Background: a laser cabin carries a raised rim on its eaves, which holds back stray light. Each end wall's rim has three panels; this is the short one at the corner. It occurs on both end walls, and the two places are mirror images.

Distances from the corner post's face, from the wall's outer face, and up from the eaves frame.

- Corner post: 40 square, at 0, as high as the rim.
- Next panel: starts at 238, 445 high.
- Eaves frame: 40 wide, starts 2 inside the outer face. An M4 screw comes up through it at 115 along, 22 in.
- Two 25 mm square bars run behind the panel, their centres 150 and 330 up.
- No load but its own weight and handling.
- 120 a year in total. One part number is wanted.

One part number for two mirrored places means a shape that can be turned upside down. I make a channel of 2 mm DC01, laser-cut and folded: 445 high, 237.5 long, with equal 38 mm flanges at top and bottom. Inverted, it becomes its own mirror image.

For the same reason the 5.4 mm hole for a press-in M4 nut goes through both flanges, 115 from the corner end and 22 from the outer face. Whichever flange is below meets the screw in the eaves frame.

The flange lies on the 40 mm frame and also stiffens the edge. The web behind it stays flat, so the two bars can be welded straight against it. The length leaves a 0.5 mm seam to the next panel, which is welded shut over the full height. A panel of 235 would leave 3 mm, too wide a gap to weld well in 2 mm sheet; left unwelded, it would be an open slit wherever no bar stands behind it, and let out light that the rim must hold back.

CAD program (FreeCAD, mm):

```python
"""Crown rear far.
x runs along the wall from its middle, so the corner post's face is at x = -805; y runs inward from the wall's outer face, z up from the eaves frame."""

import FreeCAD as App
import Part
from FreeCAD import Vector

CLINCH_HOLE = 5.4
SHEET = 2
CABIN_Y, CROWN_HEIGHT, CROWN_SEAMS = (-925, 765), 445, (-545, 490)
FRAME = (40, 40, 3)
CORNER = FRAME[0]
FRAME_Y = (CABIN_Y[0] + SHEET + CORNER / 2, CABIN_Y[1] - SHEET - CORNER / 2)
END_RAIL = FRAME_Y[1] - FRAME_Y[0] - CORNER
END_RAIL_SCREWS = (-690, -250, 250, 690)
CROWN_SCREW_IN = SHEET + CORNER / 2


def rounded_block(start, end, inset, depth, r):
    """A block along x, inset from the panel's outer faces, with its two long edges at the wall rounded."""
    block = Part.makeBox(end - start, depth, CROWN_HEIGHT - 2 * inset, Vector(start, inset, inset))
    edges = [e for e in block.Edges if e.BoundBox.XLength > 1 and abs(e.CenterOfMass.y - inset) < 0.01]
    return block.makeFillet(r, edges)


def crown_panel(start, end, screws):
    outside = rounded_block(start, end, 0, CORNER - 2, 2 * SHEET)
    inside = rounded_block(start - 1, end + 1, SHEET, CORNER, SHEET)
    panel = outside.cut(inside)
    for x in screws:
        if start < x < end:
            panel = panel.cut(Part.makeCylinder(CLINCH_HOLE / 2, CROWN_HEIGHT + 2, Vector(x, CROWN_SCREW_IN, -1)))
    return panel


CROWN_END = END_RAIL / 2 + SHEET
CROWN_SPLIT = [sum(CABIN_Y) / 2 - y for y in CROWN_SEAMS]

result = crown_panel(-CROWN_END, CROWN_SPLIT[1] + 2.5, END_RAIL_SCREWS)  # ends 0.5 before the next panel; the seam is welded shut over the full height
Part.show(result)
```
